We need the shaft of a servo motor: 100 N m peak, 4,500 rpm, and a belt pull of 1,500 N at the middle of its output end. Stations run rearward from the output shoulder.

- Output: plain 32 k6, −60 to 0, M12 centre thread to DIN 332.
- Seal lip on 40 diameter, 1.5 to 8.5.
- Front bearing, bore 40, 12 to 30. It locates the shaft both ways; an inverted circlip AV 40 x 1.75 goes in front.
- Brake hub, bore 47, 52 to 68, 22 N m, with a 6 x 6 x 14 key at 60.
- Rotor sleeve, bore 50, 68 to 228, shrunk on from the front, carrying the full torque.
- Rear bearing, bore 30, 241 to 257.
- Sensor rotor, bore 17, 264.5 to 283.5, held by an M6 screw and washer.

3,000 a year.

Sleeve, hub and front bearing slide on from the output end, each over the seats ahead of its own, so the diameters climb from there: 32, 40, 47, 50. A 58 collar, 6 long, then stops the sleeve. Behind it they fall to 37, 30, 24 and 17.

The shaft is turned from C45 bar and its seats are ground between centres. Reliefs 2 wide and 0.3 deep let the wheel run out at the shoulders. The seal's track has to be hardened.

The relief at the output shoulder is the weakest loaded section, 31.4 across. Bending is 1,500 × 30 / (π × 31.4³/32) = 15 MPa, and torsion at 100 N m is 16 MPa, both low for C45.

The sleeve seat is 50.08, for a shrink fit that needs no key. The hub seat is 47.04 with a keyway 3.5 deep. The tail stops at 283, half a millimetre inside the sensor rotor, so that the washer clamps the rotor and not the shaft.

The part in CadQuery (millimetres):

```python
"""Shaft."""

import math
import cadquery as cq

TAP_DRILL = {3: 2.5, 4: 3.3, 5: 4.2, 6: 5, 8: 6.8, 10: 8.5, 12: 10.2}
PITCH = {3: 0.5, 4: 0.7, 5: 0.8, 6: 1, 8: 1.25, 10: 1.5, 12: 1.75}
LEAD_IN = 0.5
STACK_Z = 73
STACK_L = 150
SLEEVE_STEP = 5
HUB_KEY = (6, 6, 14)
KEY_SEAT = 3.5
SHAFT_END_D, SHAFT_END_L, CENTRE_THREAD, CENTRE_DEPTH, CENTRE_MOUTH_D = 32, 60, 12, 28, 16
FRONT_BEARING, FRONT_BEARING_Z = (40, 80, 18), 12  # 6208
REAR_BEARING, REAR_BEARING_Z = (30, 62, 16), 241  # 6206
BEARING_FIT = 0.012
FLOAT_PLAY = 0.02
HUB_FIT = 0.04
SLEEVE_FIT = 0.08  # shrunk on; it grips with 127 MPa and needs no key, so the rotor is round
HUB_SEAT_D, SLEEVE_SEAT_D, COLLAR_D, COLLAR_L, ABUTMENT_D, NECK_D = 47, 50, 58, 6, 37, 24
CIRCLIP_GROOVE_D = 37.5
CIRCLIP_GROOVE_W = 1.85
RELIEF_W, RELIEF_DEPTH = 2, 0.3  # grinding reliefs
TAIL_THREAD, TAIL_DEPTH = 6, 15
HUB_L = 16
DISH_Z = 263
RESOLVER_L = 22
RESOLVER_BORE = 17
RESOLVER_ROTOR_L = 19
STACK_END = STACK_Z + STACK_L
SLEEVE_Z, SLEEVE_END = STACK_Z - SLEEVE_STEP, STACK_END + SLEEVE_STEP
SHOULDER_Z = FRONT_BEARING_Z + FRONT_BEARING[2]
SPRING_Z = REAR_BEARING_Z + REAR_BEARING[2]
RESOLVER_ROTOR_Z = DISH_Z + (RESOLVER_L - RESOLVER_ROTOR_L) / 2
SHAFT_TAIL = RESOLVER_ROTOR_Z + RESOLVER_ROTOR_L - 0.5
HUB_Z = SLEEVE_Z - HUB_L
HUB_KEY_Z = HUB_Z + HUB_L / 2
SHAFT_STEPS = [
    (SHAFT_END_D + BEARING_FIT, 0), (FRONT_BEARING[0] + BEARING_FIT, SHOULDER_Z), (HUB_SEAT_D + HUB_FIT, SLEEVE_Z),
    (SLEEVE_SEAT_D + SLEEVE_FIT, SLEEVE_END), (COLLAR_D, SLEEVE_END + COLLAR_L), (ABUTMENT_D, REAR_BEARING_Z),
    (REAR_BEARING[0] + BEARING_FIT, SPRING_Z), (NECK_D, RESOLVER_ROTOR_Z), (RESOLVER_BORE - FLOAT_PLAY, SHAFT_TAIL)]
SHAFT_RELIEFS = [(0, -RELIEF_W), (1, SHOULDER_Z - RELIEF_W), (3, SLEEVE_END - RELIEF_W), (6, REAR_BEARING_Z), (8, RESOLVER_ROTOR_Z)]  # step, station


def slope(length, angle):
    return length * math.tan(math.radians(angle))


def drill_depth(thread, depth):
    return depth + 2 * PITCH[thread]


def tapped(thread, z, depth):
    """Blind tapped hole from z; depth is negative toward -z."""
    mouth = cq.Workplane("XY", origin=(0, 0, z))
    drilled = math.copysign(drill_depth(thread, abs(depth)), depth)
    return mouth.circle(thread / 2).extrude(depth).union(mouth.circle(TAP_DRILL[thread] / 2).extrude(drilled))


def shaft_outline():
    """The shaft's outside from its end rearward."""
    points, start = [], -SHAFT_END_L
    sizes = [0] + [d for d, _ in SHAFT_STEPS] + [0]
    for k, (d, end) in enumerate(SHAFT_STEPS):
        r, edge = d / 2, 1 if k == 0 else LEAD_IN
        points += [(r - edge, start), (r, start + edge)] if sizes[k] < d else [(r, start)]
        points += [(r, end - LEAD_IN), (r - LEAD_IN, end)] if sizes[k + 2] < d else [(r, end)]
        start = end
    return points


SHAFT_GROOVES = [(SHAFT_STEPS[k][0] - 2 * RELIEF_DEPTH, z, RELIEF_W) for k, z in [*SHAFT_RELIEFS, (2, SLEEVE_Z - RELIEF_W)]]
SHAFT_GROOVES += [(CIRCLIP_GROOVE_D, FRONT_BEARING_Z - CIRCLIP_GROOVE_W, CIRCLIP_GROOVE_W)]
KEY_FLOOR = cq.Plane(origin=(0, HUB_SEAT_D / 2 - KEY_SEAT, HUB_KEY_Z), xDir=(0, 0, 1), normal=(0, 1, 0))
TAIL_MOUTH_D = 8

shaft = (
    cq.Workplane("XZ")
    .polyline([(0, -SHAFT_END_L), *shaft_outline(), (0, SHAFT_TAIL)])
    .close()
    .revolve(360, (0, 0, 0), (0, 1, 0))
)
for d, z, width in SHAFT_GROOVES:
    shaft = shaft.cut(cq.Workplane("XY", origin=(0, 0, z)).circle(COLLAR_D / 2).circle(d / 2).extrude(width))
shaft = shaft.cut(cq.Workplane(KEY_FLOOR).slot2D(HUB_KEY[2], HUB_KEY[0]).extrude(HUB_KEY[1]))
for thread, mouth, z, depth in ((CENTRE_THREAD, CENTRE_MOUTH_D, -SHAFT_END_L, CENTRE_DEPTH), (TAIL_THREAD, TAIL_MOUTH_D, SHAFT_TAIL, -TAIL_DEPTH)):
    shaft = shaft.cut(tapped(thread, z, depth))
    centre = cq.Solid.makeCone(
        mouth / 2, 0, slope(mouth / 2, 60), pnt=cq.Vector(0, 0, z), dir=cq.Vector(0, 0, math.copysign(1, depth)))
    shaft = shaft.cut(cq.Workplane(obj=centre))

result = shaft
```
